- Links an air piston to the plate of a vacuum valve, on the air side. Heights are from the plate's top face, valve shut.
- Plate: M8 stud, 12 mm long, pointing up into this part. A spring of 22 mm inside diameter surrounds the lower end.
- Travel 14 mm upward. This part must end it against a fixed boss face at 46.35 mm height, 12.2 to 19.5 mm in diameter.
- Guide: a 12 mm plain bush from 52.35 to 67.35 mm, and a 12 × 2 O-ring at 49.35 mm.
- Piston: underside at 68.35 mm, 7 mm thick, bore 8.5 mm; a 6 × 1.5 O-ring seals that bore. Above it come a 1.6 mm washer, an M8 locknut 9.2 mm high and an M8 cam 18.5 mm long.
- The locknut must let the spring down by 24 mm before it comes off.
- No torque may reach the plate while the nut is turned.
- Piston force up to 2,100 N at 8 bar. 1,500 a year.

A sliding ring and a bush both run on this part, so it is 420 stainless, turned, hardened and tempered, then ground to 11.97 mm on the track.

The foot is 20.5 mm across, which clears the spring by 0.75 mm a side, and ends at 32.35 mm. Its shoulder is the stop: it meets the boss after exactly 14 mm. An M8 thread 14 mm deep takes the plate's stud.

At 68.35 mm a second shoulder carries the piston on an 8.45 mm journal. The small O-ring's groove there is 6.1 mm across, which squeezes the ring 20%. It is also the weakest section in the pull: 2,100 N on 29 mm² is 72 MPa on top of the nut's preload, and this steel has room for both.

The upper thread is 30 mm long, so the nut can let the spring right down. A 4 mm hexagon socket in the tip holds the stem while the nut turns. A taper 1.5 mm long leads the seal onto the track.

The part in build123d (millimetres):

```python
"""Stem."""

from build123d import *

EDGE, LEAD_IN = 0.3, 1.5  # broken edges; tapers that a seal slides over
PITCH = {2: 0.4, 2.5: 0.45, 3: 0.5, 4: 0.7, 8: 1.25}  # ISO metric coarse
CORE = {1.6: 1.25, 2: 1.6, 2.5: 2.05, 3: 2.5, 4: 3.3, 8: 6.8}
THREAD = 8
THREAD_LEAD = 0.8
RELIEF_D = 6.4
BODY_TOP = 109
SEAT_Z = 40
SEAM = 0.2  # gap between the body's top and the cylinder
CYLINDER_Z = BODY_TOP + SEAM
STROKE = 14
PLATE_T = 4.5
STUD_TAP = 14
WELD_LIP = 0.5
WELD_RELIEF = 1
BACK_H = 0.85
WELD_H = WELD_RELIEF + WELD_LIP
COLLAR_H = WELD_H + BACK_H
PLATE_H = PLATE_T + COLLAR_H
STEM_Z = SEAT_Z + PLATE_H
FLOOR = 5
BOSS_D = 20.5
BOSS_L = 16
PISTON_Z = CYLINDER_Z + FLOOR + 1
PISTON_T = 7
PISTON_BORE = 8.5
ROD_D, UNDERCUT_D, UNDERCUT_W = 12, 11.4, 1.5
TRACK_D, JOURNAL_D, JOURNAL_L = ROD_D - 0.03, PISTON_BORE - 0.05, 6  # ground, for bush and piston
STOP_H = CYLINDER_Z - BOSS_L - STROKE - STEM_Z
SHOULDER_H = PISTON_Z - STEM_Z
NECK_GROOVE_D = 6.1
NECK_GROOVE_W = 2
NECK_GROOVE_H = SHOULDER_H + PISTON_T / 2
JOURNAL_END = SHOULDER_H + JOURNAL_L
THREAD_START = SHOULDER_H + PISTON_T + UNDERCUT_W
THREAD_L = 30  # the locknut lets the spring right down before it comes off
STEM_L = THREAD_START + THREAD_L
KEY, KEY_PLAY, KEY_DEEP, KEY_HOLE = 4, 0.05, 5, 7  # a hexagon key in the tip keeps torque off the plate
STEM_OUTSIDE = [(RELIEF_D, STEM_L), (THREAD, STEM_L - THREAD_LEAD), (THREAD, THREAD_START), (JOURNAL_D, THREAD_START - EDGE),
                (JOURNAL_D, SHOULDER_H), (ROD_D - 1, SHOULDER_H), (TRACK_D, SHOULDER_H - LEAD_IN),
                (TRACK_D, STOP_H), (BOSS_D - 1, STOP_H), (BOSS_D, STOP_H - 1), (BOSS_D, 0)]
STEM_NECK = [(JOURNAL_D, JOURNAL_END), (RELIEF_D, THREAD_START - UNDERCUT_W), (RELIEF_D, THREAD_START)]


def half(*outline):
    """The half section of a round piece, from (diameter, height) corners."""
    with BuildSketch(Plane.XZ, mode=Mode.PRIVATE) as section:
        with BuildLine():
            Polyline([(d / 2, z) for d, z in outline], close=True)
        make_face()
    return section.sketch


def band(inner, outer, middle, width):
    """The half section of a groove or a plain ring."""
    low, high = middle - width / 2, middle + width / 2
    return half((inner, low), (outer, low), (outer, high), (inner, high))


def drilled(size, depth):
    """How deep the core hole of a blind thread goes."""
    return depth + 3 * PITCH[size]


def tapped(size, depth):
    Hole(size / 2, depth)
    Hole(CORE[size] / 2, drilled(size, depth))


with BuildPart() as stem:
    revolve(half((0, 0), (0, STEM_L), *STEM_OUTSIDE))
    revolve(half(*STEM_NECK, (ROD_D, THREAD_START), (ROD_D, JOURNAL_END)), mode=Mode.SUBTRACT)
    revolve(band(NECK_GROOVE_D, ROD_D, NECK_GROOVE_H, NECK_GROOVE_W), mode=Mode.SUBTRACT)
    revolve(band(UNDERCUT_D, ROD_D, STOP_H + UNDERCUT_W / 2, UNDERCUT_W), mode=Mode.SUBTRACT)
    with BuildSketch(Plane.XY.offset(STEM_L)):
        RegularPolygon((KEY + KEY_PLAY) / 2, 6, major_radius=False)
    extrude(amount=-KEY_DEEP, mode=Mode.SUBTRACT)
    with Locations((0, 0, STEM_L)):
        Hole(KEY / 2, KEY_HOLE)
    with Locations(Rot(180, 0, 0)):
        tapped(THREAD, STUD_TAP)

result = stem.part
```
